Under the tip of a lifting arm's forearm, a hollow box section 88.9 mm wide, hangs a swivel housing, and this part gives it a true, removable seat. From the swivel's axis, the housing's top is 133 mm across, with a bearing bore of 84.96 mm and four M8 threads on a 117 mm circle, 20° to either side of the crosswise line; a 65 mm lock nut turns just below the seat, the end of a 45 mm shaft reaches into it, and a 21 mm hose conduit passes down the middle. The screws can be reached only from above, beside the forearm. The load is 1.5 kN hanging, with 570 N m of tilt from any side; 60 are needed a year.

The pad is a ring, 133 mm across like the housing and 13 mm thick, welded under the forearm. S355 hollow bar already has the hole, so turning removes little. Welding can pull a ring turned to these sizes out of true by more than the spigot's play, so its lower face and spigot must be left 1 mm full and finished to size on the welded forearm.

A spigot 3 mm long and 84.86 mm in diameter drops into the housing's bearing bore. It centres the swivel with 0.05 mm of play all round, so the screws need not locate anything. The 76.2 mm bore clears the lock nut, shaft end and conduit.

The four 9 mm holes lie 55 mm from the forearm's middle line. An M8 head there stands 4 mm clear of the forearm's side, so a key comes straight down. Tilting about the pad's rim, the worst screw sees about 2.9 kN from the moment and 0.4 kN from the weight, which is little for an M8.

The ring reaches 22 mm beyond each side of the forearm, which also gives gussets a place to stand. Outer corners are broken by 0.5 mm.

CAD program (CadQuery, mm):

```python
"""Wrist pad."""

from math import cos, radians, sin
import cadquery as cq

CLEAR = {4: 4.5, 5: 5.5, 6: 6.6, 8: 9, 10: 11, 12: 13.5}
TAPERED = {90: (160, 32.5, 30, 26), 60: (110, 23.75, 22, 19), 45: (85, 20.75, 19, 16)}  # ISO 355 series 302: D, T, B, C
SEAT_FIT = 0.04
SEAT = {d: (sizes[0] - SEAT_FIT) / 2 for d, sizes in TAPERED.items()}  # radii
HOUSING_BORE = 76.2
WRIST_PAD_D = 133
WRIST_PAD_T = 13
WRIST_BOLT_R = 58.5
EDGE = 0.5


def polar(r, angles):
    return [(r * cos(radians(a)), r * sin(radians(a))) for a in angles]


WRIST_BOLTS = polar(WRIST_BOLT_R, (70, 110, 250, 290))  # beside the forearm, where a key reaches them from above

spigot = (
    cq.Workplane("XY")
    .circle(SEAT[45] - 0.05)
    .extrude(-WRIST_PAD_T - 3)
    .faces("<Z")
    .edges()
    .chamfer(EDGE)
)

pad = (
    cq.Workplane("XY")
    .circle(WRIST_PAD_D / 2)
    .extrude(-WRIST_PAD_T)
    .edges("%CIRCLE")
    .chamfer(EDGE)
    .union(spigot)
    .faces(">Z")
    .workplane(origin=(0, 0, 0))
    .hole(HOUSING_BORE)
    .edges("%CIRCLE")
    .edges(cq.selectors.RadiusNthSelector(0))
    .chamfer(EDGE)
    .faces(">Z")
    .workplane(origin=(0, 0, 0))
    .pushPoints(WRIST_BOLTS)
    .hole(CLEAR[8])
)

result = pad
```
